Under the nose of a 2.3 kg floor robot, a swivelling turret carries the caster roller. Measure from the swivel axis and the floor. The turret turns in a round well 43 mm across with its roof at 32. A steel stem 4 mm thick, with a knurled foot 7.5 long, hangs from the roof; its collar, 7 across, fills the height from 32 down to 30.8. The roller is 20 mm in diameter and 18 wide, and runs on a 2.5 x 26 steel pin that lies 8 mm behind the axis and 10 above the floor. The nose presses down with up to 10 N. Hair winds round the roller, so the customer must be able to take it out by hand. The robot also drives against door strips 5 mm high. 100,000 turrets a year.

Taking the roller out by hand asks for a snap, and a snap that is used often asks for acetal, which springs back and slides well. It is one moulding, 41 mm across, so it clears the well by almost 1 mm all round.

Each end of the pin sits between two jaws 0.8 mm thick that hang free in a pocket. Their throat is 2.2 mm, so each jaw gives 0.15 mm as the 2.5 mm pin passes. The floor's load pushes the pin upward, into the solid above the jaws, so it cannot open them.

The stem's foot is pressed into a 3.92 mm hole, 8.1 deep. The shell is 1.7 mm thick, but only 1.4 to 1.6 mm behind the roller, where it tapers to an edge at its lower rim. The fork leaves at least 0.3 mm beside the roller and 1 mm above it.

Ahead of the roller stands a skid 10 mm wide. It starts 3 mm above the floor and rises at 30 degrees, so a 5 mm strip meets a ramp and lifts the nose.

The model, in CadQuery:

```python
"""Caster turret. On the swivel's axis; z = 0 is the floor, and the front is -y."""

import math
import cadquery as cq


def step(start, length, angle):
    return start[0] + length * math.cos(math.radians(angle)), start[1] + length * math.sin(math.radians(angle))


THIN = 1.7  # walls of the shell and the fork
DRAFT = 0.6
PLAY = 0.25  # between mouldings
SIDES = (1, -1)  # left and right
CASTER_ROOF_Z = 32
CASTER_D, CASTER_W, CASTER_TRAIL, TURRET_D = 20, 18, 8, 41
TURRET_Z = 6
SKID_W, SKID_Z, SKID_ANGLE = 10, 3, 30  # the ramp on the turret's nose
CLIP_SIZE = (29, 9.4)  # over the two clips of the pin
CASTER_PIN = (2.5, 26)  # ISO 2338 dowel
JAW_T, JAW_SLIT, JAW_THROAT, JAW_Z = 0.8, 1, 2.2, (7.6, 12.3)  # the springy jaws in each clip, from their tips to their roots
STEM_D = 4
STEM_COLLAR = (7, 1.2)


def rect(x0, x1, y0, y1, radius=0):
    sketch = cq.Sketch().push([((x0 + x1) / 2, (y0 + y1) / 2)]).rect(x1 - x0, y1 - y0).reset()
    if radius:
        sketch = sketch.vertices().fillet(radius).reset()
    return sketch


def disc(diameter):
    return cq.Sketch().circle(diameter / 2)


def drafted(sketch, z0, z1):
    """The sketch at z0, drawn out to z1; it narrows on the way by the draft."""
    return cq.Workplane("XY", origin=(0, 0, z0)).placeSketch(sketch).extrude(z1 - z0, taper=DRAFT)


def crosswise(points, x0, x1):
    """An outline in y and z, drawn out along x."""
    return cq.Workplane("YZ", origin=(x0, 0, 0)).polyline(points).close().extrude(x1 - x0)


def caster_pin_slot():
    """A pocket in each clip, open below. Two jaws hang free in it; they stand a little closer than the pin is thick, and it snaps through."""
    seat, end, axis = CASTER_PIN[0] + 0.05, CASTER_PIN[1] / 2 + PLAY, CASTER_D / 2
    half_y = seat / 2 + JAW_T
    jaws = rect(JAW_SLIT - end, end - JAW_SLIT, CASTER_TRAIL - half_y, CASTER_TRAIL + half_y)
    outline = rect(-end, end, CASTER_TRAIL - half_y - JAW_SLIT, CASTER_TRAIL + half_y + JAW_SLIT, JAW_SLIT)
    flank = [(JAW_THROAT / 2, axis), (JAW_THROAT / 2, axis - 1), (seat / 2 + 0.1, JAW_Z[0])]
    x0, x1 = JAW_SLIT / 2 - end, end - JAW_SLIT / 2
    throat = crosswise([(CASTER_TRAIL + side * half, z) for side in SIDES for half, z in flank[::side]], x0, x1)
    bore = cq.Workplane("YZ", origin=(x0, CASTER_TRAIL, axis)).circle(seat / 2).extrude(x1 - x0)
    return (
        drafted(outline, TURRET_Z - 1, JAW_Z[1])
        .cut(drafted(jaws, JAW_Z[1], JAW_Z[0]))
        .union(throat.union(bore))
    )


outer, roof, top = TURRET_D / 2, CASTER_D + 1, CASTER_ROOF_Z - STEM_COLLAR[1]
heel = CASTER_TRAIL - CASTER_D / 2 - 2.5


def above_ramp(lift):
    start = (heel, SKID_Z + lift)
    return crosswise(
        [start, step(start, 30, 180 - SKID_ANGLE), (-outer - 5, top), (outer + 1, top), (outer + 1, SKID_Z + lift)],
        -outer - 1,
        outer + 1,
    )


def bowl(inset):
    profile = (
        cq.Sketch()
        .polygon([
            (0, TURRET_Z + inset),
            (outer - inset - 0.2, TURRET_Z + inset),
            (outer - inset, roof + THIN),
            (0, roof + THIN),
            (0, TURRET_Z + inset),
        ])
        .vertices("<Y and (not <X)")
        .fillet(9 - inset)
        .reset()
    )
    solid = cq.Workplane("XZ").placeSketch(profile).revolve(360, (0, 0), (0, 1))
    return solid.intersect(above_ramp(0.8 + 1.2 * inset))


def fork(grow, z0, z1):
    half_x = CASTER_W / 2 + 0.5 + grow
    outline = rect(-half_x, half_x, CASTER_TRAIL - CASTER_D / 2 - 1 - grow, outer + 1, 2)
    return drafted(outline, z0, z1).intersect(drafted(disc(2 * (outer - 1.4 + grow * 0.6)), z0, z1))


clips = rect(
    -CLIP_SIZE[0] / 2, CLIP_SIZE[0] / 2, CASTER_TRAIL - CLIP_SIZE[1] / 2, CASTER_TRAIL + CLIP_SIZE[1] / 2, 3
)
# the skid lifts the nose onto a sill
skid = (
    drafted(rect(-SKID_W / 2, SKID_W / 2, -outer, heel + 1.5), roof - 5, 0)
    .intersect(drafted(disc(TURRET_D - 0.6), roof - 5, 0))
    .intersect(above_ramp(0))
    .cut(bowl(1))
)

# a short hole that grips the stem, with a lead-in
stem_r = (STEM_D - 0.08) / 2
stem_seat = (
    cq.Workplane("XZ")
    .polyline([(0, top), (stem_r + 0.3, top), (stem_r, top - 0.3), (stem_r, roof + THIN), (0, roof + THIN)])
    .close()
    .revolve(360, (0, 0), (0, 1))
)

turret = (
    fork(THIN, TURRET_Z, roof + THIN)
    .intersect(bowl(0.8))
    .union(bowl(0).cut(bowl(THIN)))
    .union(drafted(disc(8), roof + 0.5, top))
    .union(drafted(rect(-4, 4, -4, 0), TURRET_Z + 1, roof + THIN))
)
for end in (TURRET_Z - 0.5, CASTER_D / 2 + 4):
    turret = turret.union(drafted(clips, CASTER_D / 2 - 0.5, end))
turret = (
    turret.union(skid)
    .cut(fork(0, SKID_Z - 1, roof))
    .cut(caster_pin_slot())
    .cut(stem_seat)
)

result = turret
```
